In a robot joint that measures its own torque, this part carries up to 66 N m from the gear to the sensor. Heights count from the gear ring's upper face. That ring is 60 mm across, has a 47.97 mm pilot 2 mm high with a 46 x 1 mm O-ring on its end, and takes eight M3 on 54 mm, 18 degrees to either side of the X and Y axes; its rim should be covered, but a fixed ring begins 11 mm below. Inside, a 27 mm nut up to 4.5 mm and an 18 mm shaft nose up to 8.5 mm turn at 4,141 rpm, and their grease must not reach the 16.04 mm harness tube, which is held from 10 to 19.5 mm. The sensor's hub, 44 mm outside with a 22 mm bore, sits at 12.5 mm on six M3 (3.5 kN each) on 34 mm and six 3 mm dowels on 36 mm, both evenly spaced, the first screw 8 and the first dowel 25 degrees from the X axis. Its 68 mm outer ring, underside at 6.8 mm, must stay free. 500 are needed yearly.

All the torque leaves through a 44 mm hub. Its six screws grip 6 x 3,500 x 0.15 x 0.017 = 54 N m, less than 66, so the dowels must take the peak alone: 611 N each, or 611 / (3 x 5.5) = 37 MPa on the hole. I use 7075, turned from both sides, then drilled, tapped and reamed from above.

The hub stands 6 mm above the flange, which leaves 0.3 mm under the sensor's outer ring. The eight M3 heads are sunk beside it; on their wider circle they grip 113 N m by friction.

A skirt with a 3.5 mm wall covers the gear ring with 0.5 mm of clearance and ends 1.5 mm above the fixed ring. Underneath, stepped bores squeeze the O-ring to 0.8 mm, clear the nut and hold an 18 x 24 mm lip seal on the shaft nose. The tube's 16 H7 hole continues through a spigot that centres the sensor, so the press fit is 9.5 mm long. But the pressed tube swells the spigot by about 0.02 mm, at worst 0.03 mm, and at 21.97 mm that could use up all its play in the sensor's bore. So I turn the spigot to 21.94 to 21.96 mm: at worst it swells to 21.99 mm, and the sensor still slides on.

The model, in build123d:

```python
"""Long flange, drawn at its height in the joint: the gear ring's upper face is at z = 90."""

import math
from typing import NamedTuple
from build123d import *

class Holes(NamedTuple):
    """Like holes that start on the face at height z and run down (way -1) or up (way 1)."""
    at: list
    z: float
    way: int
    d: float
    depth: float
    kind: str = "plain"  # plain, tapped or reamed
    through: bool = True
    sink: tuple = ()  # counterbore: diameter, depth
    fit: str = "H7"  # of a reamed hole


def polar(r, angle):
    return r * math.cos(math.radians(angle)), r * math.sin(math.radians(angle))


def spaced(count, first=0):
    return [first + k * 360 / count for k in range(count)]


def paired(count, half):
    return [a + side * half for a in spaced(count) for side in (-1, 1)]


def circle_of(r, angles):
    return [polar(r, a) for a in angles]


PILOT = 0.025  # a side, off the spigot: 21.94 to 21.96 mm across, as the pressed tube swells it by up to 0.03
PIN_PRESS = 0.02
PITCH = {2: 0.4, 3: 0.5, 4: 0.7}
CLEAR = {2: 2.4, 3: 3.4, 4: 4.5}
SINK = {2: (4.3, 2.3), 3: (6, 3.2)}
TAP_RUN_OUT = 2.5  # pitches drilled past a blind thread
SPLINE_R = 30
SPLINE_TOP = 90
FLANGE_TOP = 102.5
PLATE_TOP = 109.5
LONG_R = 34
SKIRT_FOOT = 80.5
LONG_FLANGE_TOP = 96.5
TUBE_END_R = 8
SPIGOT_R = 11
OUTPUT_CIRCLE = 27
OUTPUT_ANGLES = paired(4, 18)
HUB_CIRCLE, HUB_ANGLES, PIN_CIRCLE, PIN_ANGLES = 17, spaced(6, 8), 18, spaced(6, 25)
SPLINE_PILOT_R = 24
NUT_R = 13.5
TRACK_R, NOSE_SEAL_R, NOSE_SEAL_Z, NOSE_SEAL_H = 9, 12, 95.5, 3  # lip seal 18 x 24 x 3 that keeps grease out of the hollow shaft
RECESS_TOP = 92.8
POCKET_TOP = 100
SENSOR_HUB_R = 22
DOWEL_D = 3
DOWEL_FOOT = 97
FLANGE_UNDERSIDE = [
    (TUBE_END_R, POCKET_TOP, 0.3), (TRACK_R + 1, POCKET_TOP), (TRACK_R + 1, NOSE_SEAL_Z + NOSE_SEAL_H), (NOSE_SEAL_R, NOSE_SEAL_Z + NOSE_SEAL_H),
    (NOSE_SEAL_R, NOSE_SEAL_Z, 0.3), (NUT_R + 1, NOSE_SEAL_Z), (NUT_R + 1, RECESS_TOP, 0.3), (SPLINE_PILOT_R, RECESS_TOP), (SPLINE_PILOT_R, SPLINE_TOP, 0.4)]
FLANGE_SPIGOT = [(SPIGOT_R - PILOT, FLANGE_TOP), (SPIGOT_R - PILOT, PLATE_TOP, 0.5), (TUBE_END_R, PLATE_TOP, 0.4)]
LONG_FLANGE = FLANGE_UNDERSIDE + [
    (SPLINE_R + 0.5, SPLINE_TOP), (SPLINE_R + 0.5, SKIRT_FOOT, 0.4), (LONG_R, SKIRT_FOOT, 0.6), (LONG_R, LONG_FLANGE_TOP, 0.3),
    (SENSOR_HUB_R, LONG_FLANGE_TOP), (SENSOR_HUB_R, FLANGE_TOP, 0.3)] + FLANGE_SPIGOT
OUTPUT_SCREWS = circle_of(OUTPUT_CIRCLE, OUTPUT_ANGLES)
HUB_SCREWS = circle_of(HUB_CIRCLE, HUB_ANGLES)
HUB_PINS = circle_of(PIN_CIRCLE, PIN_ANGLES)
FLANGE_HUB_HOLES = [Holes(HUB_SCREWS, FLANGE_TOP, -1, 3, 7, "tapped", False), Holes(HUB_PINS, FLANGE_TOP, -1, DOWEL_D - PIN_PRESS, FLANGE_TOP - DOWEL_FOOT, "reamed", False)]
LONG_FLANGE_HOLES = [Holes(OUTPUT_SCREWS, LONG_FLANGE_TOP, -1, CLEAR[3], LONG_FLANGE_TOP - SPLINE_TOP, sink=SINK[3])] + FLANGE_HUB_HOLES


def corners(outline):
    """The outline's points, with each chamfer laid in."""
    points = []
    for k, (r, z, *chamfer_size) in enumerate(outline):
        if not chamfer_size:
            points.append((r, z))
            continue
        for r1, z1, *_ in (outline[k - 1], outline[(k + 1) % len(outline)]):
            share = chamfer_size[0] / math.hypot(r1 - r, z1 - z)
            points.append((r + (r1 - r) * share, z + (z1 - z) * share))
    return points


def half_section(outline):
    with BuildSketch(Plane.XZ) as sketch:
        with BuildLine():
            Polyline(*corners(outline), close=True)
        make_face()
    return sketch.sketch


def drill(*groups):
    for g in groups:
        steps = [(g.d, g.depth)] + ([g.sink] if g.sink else [])
        if not g.through and g.kind == "tapped":
            steps.append((g.d - PITCH[g.d], g.depth + TAP_RUN_OUT * PITCH[g.d]))
        if not g.through and g.kind == "reamed":
            steps.append((round(g.d) - 0.2, g.depth + 0.6))
        for d, depth in steps:
            with Locations(*[(x, y, g.z + g.way * depth / 2) for x, y in g.at]):
                Cylinder(d / 2, depth, mode=Mode.SUBTRACT)


with BuildPart() as part:
    revolve(half_section(LONG_FLANGE), Axis.Z)
    drill(*LONG_FLANGE_HOLES)

result = part.part
```
